- Carries power from a gearmotor's universal joint to a chain sprocket at the end of a cleaning robot's brush head. The head overhangs, so weight counts.
- Datum: the head's middle, along the shaft.
- Universal joint: 15 mm bore with keyway, from 278 to 300 mm; its centre is at 268.
- Self-aligning bearing: 15 mm bore, from 601.5 to 619.5 mm, its balls at 614.
- Sprocket: 15 mm bore with keyway, from 647 to 666 mm. Its teeth are at 650, on a pitch radius of 28.9 mm.
- Both keys are 5 x 5 x 16 mm.
- 250 rpm; 6 N m, with peaks of 12.
- Spray water. 100 a year.

At the 12 N m peak the chain pulls with 12 / 0.0289 = 415 N, 36 mm outside the bearing. That bends the 15 mm journal with 15 N m, or 45 MPa, and torsion adds 18 MPa. At the rated torque both halve. 6061 bears this and weighs about 0.3 kg, where steel would weigh nearly 0.9, so I use aluminium and anodise it.

Between joint and bearing the shaft stays 20 mm thick, as drawn bar; only the ends are turned, to 14.98 mm. The shoulders stand 1 mm from the joint and 1.5 mm from the bearing, so the shaft isn't pinched between them. It starts at 279 mm, inside the joint's bore, and ends flush with the sprocket.

Each end has a seat for its key. At peak the key presses on the aluminium with 1,600 N over 3 x 11 mm, which is 48 MPa. A centre hole in the sprocket end steadies the long bar in the lathe.

CAD program (FreeCAD, mm):

```python
"""Cross shaft."""

import FreeCAD as App
import Part
from FreeCAD import Vector
from math import pi, tan

CENTRE_DEPTH = 3
PRESS = {"aluminium": 0.02, "acetal": 0.12, "shaft": 0.01, "key": 0.02}  # interference of the press fits
TRACK_X = 317
PLATE_T, FRAME_HALF = 5, 69  # the side plates stand FRAME_HALF each side of the belt's middle
INNER_X = TRACK_X - FRAME_HALF - PLATE_T
HOOK_T = 10
HOOK_X = INNER_X - HOOK_T
END_X = 620
HEAD_PLAY = 1
CHEEK_X = HOOK_X - HEAD_PLAY
BRACKET_X = CHEEK_X - PLATE_T
JOURNAL_D, CROSS_SHAFT_D, SMALL_KEY = 15, 20, (5, 16)
SPROCKET_X = 647
SPROCKET_L = 19
UNIT_H = 18.5
BRUSH_OUTPUT_L = 30
COUPLING_L = 64
COUPLING_CROSS = 10
COUPLING_KEY = 22
COUPLING_X, SHAFT_END_X = BRACKET_X + BRUSH_OUTPUT_L + 1 + COUPLING_CROSS, SPROCKET_X + SPROCKET_L
SPROCKET_KEY_X, CROSS_SHOULDERS = SPROCKET_X + 9, (COUPLING_X + COUPLING_L / 2 + 1, END_X - UNIT_H - 1.5)


def turned(corners):
    """A round piece about Z, its half section through (diameter, z) or (diameter, z, chamfer)."""
    points, out = [Vector(c[0] / 2, 0, c[1]) for c in corners], []
    for k, corner in enumerate(corners):
        p, beside = points[k], (points[k - 1], points[(k + 1) % len(points)])
        out += [p + (q - p).normalize() * corner[2] for q in beside] if len(corner) > 2 else [p]
    face = Part.Face(Part.makePolygon(out + [out[0]]))
    return face.revolve(Vector(0, 0, 0), Vector(0, 0, 1), 360)


def centre_hole(z, way):
    """For the lathe's and the grinder's 60 degree centre, in an end face on the Z axis."""
    return Part.makeCone(CENTRE_DEPTH * tan(pi / 6), 0, CENTRE_DEPTH, Vector(0, 0, z), Vector(0, 0, way))


def key_seat(shaft_d, key, z):
    """DIN 6885 seat in a shaft along Z, open toward +X."""
    side, length = key
    x, r, half = key_floor(shaft_d, side), (side - PRESS["key"]) / 2, (length - side) / 2
    a, b = Vector(x, -r, z - half), Vector(x, -r, z + half)
    c, d = Vector(x, r, z + half), Vector(x, r, z - half)
    seat = Part.Wire([
        Part.LineSegment(a, b).toShape(),
        Part.Arc(b, Vector(x, 0, z + half + r), c).toShape(),
        Part.LineSegment(c, d).toShape(),
        Part.Arc(d, Vector(x, 0, z - half - r), a).toShape(),
    ])
    return Part.Face(seat).extrude(Vector(side, 0, 0))


def key_floor(shaft_d, side):
    return shaft_d / 2 - {5: 3, 6: 3.5}[side]


def make_cross_shaft():
    """z counts from the middle of the head."""
    d, start, (step, shoulder) = JOURNAL_D - 0.02, COUPLING_X + COUPLING_CROSS + 1, CROSS_SHOULDERS
    shaft = turned([(0, start), (d, start, 0.5), (d, step), (CROSS_SHAFT_D, step, 0.5), (CROSS_SHAFT_D, shoulder, 0.5), (d, shoulder),
                    (d, SHAFT_END_X, 0.5), (0, SHAFT_END_X)])
    shaft = shaft.cut(centre_hole(SHAFT_END_X, -1))
    for z in (COUPLING_X + COUPLING_KEY, SPROCKET_KEY_X):
        shaft = shaft.cut(key_seat(JOURNAL_D, SMALL_KEY, z))
    return shaft


result = make_cross_shaft()
Part.show(result)
```
